- The right-hand coarse focus knob of a microscope, which also sets the drag that keeps the tube from sinking.
- Datum: the knob's inner face. It presses on a wave washer 10 mm across, with the housing 0.6 mm beyond.
- The steel shaft is 4.96 mm in diameter and reaches 14 mm into the knob. Its end has an M3 thread 6 mm deep. A flat, 2 mm from its axis and 4.5 mm long, is centred 3.5 mm from the datum.
- The knob must move along the shaft to load the washer for at least 90 N mm of drag, then stay put in both directions of turning.
- The user turns it with up to 165 N mm, often for long spells, so the force at the fingers should stay under 10 N.
- It is used indoors, near a stage that is wiped with 70% ethanol, and is visible on a brass instrument of 1914 style.
- Make 300 a year.

Turning and setting the drag are kept apart: an end screw draws the knob inward, and a set screw on the shaft's flat locks it.

The knob is turned from brass and lacquered. Ethanol lifts the lacquer, so it must not be wiped with it.

- The rim is 37 mm across, so 165 N mm needs 165 / 18.5 = 9 N at the fingers. Two grooves divide it into three beads.
- The 5 mm bore is 16 mm deep and the shaft fills 14. The 2 mm left over means the end screw pulls the knob on to the washer, not on to the shaft's end.
- An M3 x 16 screw sits on a floor 25 mm from the inner face and reaches 5 mm into the shaft. Its head lies 1 mm below the surface.
- The inner hub is 11 mm across. It covers the whole 10 mm washer and gives the M3 set screw 3 mm of thread.

The outer face has a shallow round groove and a 17 mm end boss.

The model, in CadQuery:

```python
"""Tension knob. The right coarse knob. Its end screw draws it against the wave washer and sets the drag; a set screw locks it on the flat."""

import cadquery as cq

CLEAR = {1.6: 1.8, 2: 2.3, 2.5: 2.8, 3: 3.4, 4: 4.5, 5: 5.5}
SPOT = {1.6: 3.3, 2: 4.1, 2.5: 5, 3: 6, 4: 7.5, 5: 9.5}  # counterbores
JOURNAL = 5
DISH_R = 13
DISH_BALL = 8
DISC_FACE = 20
COARSE_KNOB_L = 28
TENSION_SEAT_L = 14
TENSION_FLOOR = 25
TENSION_LOCK_Z = 3.5


def turned(profile):
    """Revolves a profile (r, z) about the z axis."""
    return profile.revolve(360, (0, 0, 0), (0, 1, 0))


def coarse_wheel(hub):
    end = COARSE_KNOB_L
    wheel = turned(
        cq.Workplane("XZ")
        .polyline([(0, 0), (hub, 0), (hub, 12.5), (8, 14.5), (18.5 - 0.8, 14.5)])
        .tangentArcPoint((18.5, 14.5 + 0.8), relative=False)
        .lineTo(18.5, DISC_FACE - 0.8)
        .tangentArcPoint((18.5 - 0.8, DISC_FACE), relative=False)
        .lineTo(8.5, DISC_FACE)
        .lineTo(6, DISC_FACE + 1.2)
        .lineTo(6, 22)
        .lineTo(8.1, 22)
        .lineTo(8.5, 22.4)
        .lineTo(8.5, end - 0.4)
        .lineTo(8.1, end)
        .lineTo(0, end)
        .close()
    )
    for z in (16.1, 17.9):  # two grooves leave three beads; their knurling is not drawn
        wheel = wheel.cut(turned(cq.Workplane("XZ").moveTo(18, z).rect(1, 0.5, centered=False)))
    dish = turned(cq.Workplane("XZ").moveTo(DISH_R, DISC_FACE + DISH_BALL / 2 - 1.2).circle(DISH_BALL / 2))
    return wheel.cut(dish)


knob = (
    coarse_wheel(5.5)
    .faces("<Z").workplane(origin=(0, 0, 0))
    .hole(JOURNAL, TENSION_SEAT_L + 2)
    .faces(">Z").workplane(origin=(0, 0, COARSE_KNOB_L))
    .cboreHole(CLEAR[3], SPOT[3], COARSE_KNOB_L - TENSION_FLOOR)
    .cut(cq.Workplane("YZ", origin=(0, 0, TENSION_LOCK_Z)).circle(3 / 2).extrude(6))
)

result = knob
```
